Please design the bracket that carries a trailing tool at the tail of a pitch-grooming robot, on the left side.

Datum: x rearward from the flat ends of two bosses on the body's tail, y outboard from the machine's centreline, z up from the ground. The body offers two M5 threads at y 122, z 120 and 162, in these bosses. They are round, 11 mm across, and stand about 9 mm out of its wall, so the bracket bears on nothing else. The tool hangs on a flat steel strap, 20 mm wide, whose inner face lies at y 174; it needs two M6 studs pointing outboard at x 21, z 138 and 156. A plastic cover closes over the top. Its front wall lies just ahead of x 0, and two M3 screws come rearward through it at y 139 and 161, z 212. The cover's lower edge is at z 175; inside, it is free from y 117 to 183.

The tool pulls up to 20 N at ground level, in any horizontal direction. The bracket lives outdoors and is hosed down. We need 500 a year.

The strap wants a face along the machine, and the body offers one across it, so the part is an angle with a single bend. I cut it by laser from 3.04 mm mild steel, bend it at an inside radius of one thickness, and paint it.

The leg reaches 36 mm rearward, with its outer face at y 174 and two 6 mm holes for clinched studs. Its two rear corners, at z 110 and 174, are rounded to 5 mm: left square, they would be sharp steel at ankle height, and beside the hand that fits the tool. The leg ends 5 mm behind the strap's edge, so the strap keeps its whole seat. The back is 64 mm high where it carries load. A rearward pull of 20 N, 52 mm outboard of the screws, gives about 13 MPa of bending across the section through their holes; because it acts at the ground, it also twists that section, with about 17 MPa of shear. A sideways pull at the ground twists the leg with 2.9 N m, about 15 MPa.

Above that, a 40 mm tongue rises to z 220 inside the cover, with two M3 threads cut straight in the sheet. The tongue starts inboard at y 128 and ends short of the bend, so it stays flat.

The model, in CadQuery:

```python
"""Left bracket.

The origin is on the ground under the machine's rear axle: the brief's x 0 is x 194 here, and outboard is -y.
"""

import cadquery as cq

SHEET_THICK = 3.04
TAIL_FACE = 194
BRACKET_SCREWS = [(122, 120), (122, 162)]  # y, z
BOX_SCREWS = [(139, 212), (161, 212)]
BRACKET_Y0, BRACKET_Y1, BRACKET_X1, BRACKET_Z0, BRACKET_Z1, BRACKET_TOP = 113, 174, 230, 110, 174, 220
BRACKET_CORNER_R = 5  # no more than the leg has behind the strap
HANGER_X = 215
KNOB_Z = 156
HANGER_PITCH = 18
HANGER_HOLES = [KNOB_Z - k * HANGER_PITCH for k in range(5)]  # two at a time sit on the bracket's studs

BRACKET_BACK = [(BRACKET_Y0, BRACKET_Z0), (BRACKET_Y1, BRACKET_Z0), (BRACKET_Y1, BRACKET_Z1), (BRACKET_Y1 - 8, BRACKET_Z1), (BRACKET_Y1 - 6, BRACKET_TOP),
                (BRACKET_Y0 + 15, BRACKET_TOP), (BRACKET_Y0 + 15, BRACKET_Z1), (BRACKET_Y0, BRACKET_Z1)]


def make_right_bracket():
    t = SHEET_THICK
    angle = [(TAIL_FACE, BRACKET_Y0), (TAIL_FACE + t, BRACKET_Y0), (TAIL_FACE + t, BRACKET_Y1 - t), (BRACKET_X1, BRACKET_Y1 - t), (BRACKET_X1, BRACKET_Y1), (TAIL_FACE, BRACKET_Y1)]
    back = (
        cq.Workplane("YZ", origin=(TAIL_FACE - 1, 0, 0))
        .polyline(BRACKET_BACK).close()
        .extrude(BRACKET_X1 - TAIL_FACE + 2)
        .edges("|X and (<Y or >Z)").fillet(4)
        .edges("|X").edges(cq.selectors.NearestToPointSelector((TAIL_FACE, BRACKET_Y0 + 15, BRACKET_Z1))).fillet(3)
        .edges("|X").edges(cq.selectors.NearestToPointSelector((TAIL_FACE, BRACKET_Y1 - 8, BRACKET_Z1))).fillet(1.5)
    )
    return (
        cq.Workplane("XY", origin=(0, 0, BRACKET_Z0))
        .polyline(angle).close()
        .extrude(BRACKET_TOP - BRACKET_Z0)
        .edges("|Z").edges(cq.selectors.NearestToPointSelector((TAIL_FACE + t, BRACKET_Y1 - t, (BRACKET_Z0 + BRACKET_TOP) / 2))).fillet(t)
        .edges("|Z and <X and >Y").fillet(2 * t)
        .intersect(back)
        .edges("|Y and >X").fillet(BRACKET_CORNER_R)  # the leg's rear corners, within reach of ankles and hands
        .copyWorkplane(cq.Workplane("YZ", origin=(BRACKET_X1, 0, 0)))
        .pushPoints(BRACKET_SCREWS).hole(5.5)
        .copyWorkplane(cq.Workplane("YZ", origin=(BRACKET_X1, 0, 0)))
        .pushPoints(BOX_SCREWS).hole(3)
        .copyWorkplane(cq.Workplane("XZ", origin=(0, BRACKET_Y0, 0)))
        .pushPoints([(HANGER_X, z) for z in HANGER_HOLES[:2]]).hole(6)  # for two M6 clinch studs
    )


right = make_right_bracket()
result = right.mirror("XZ")
```
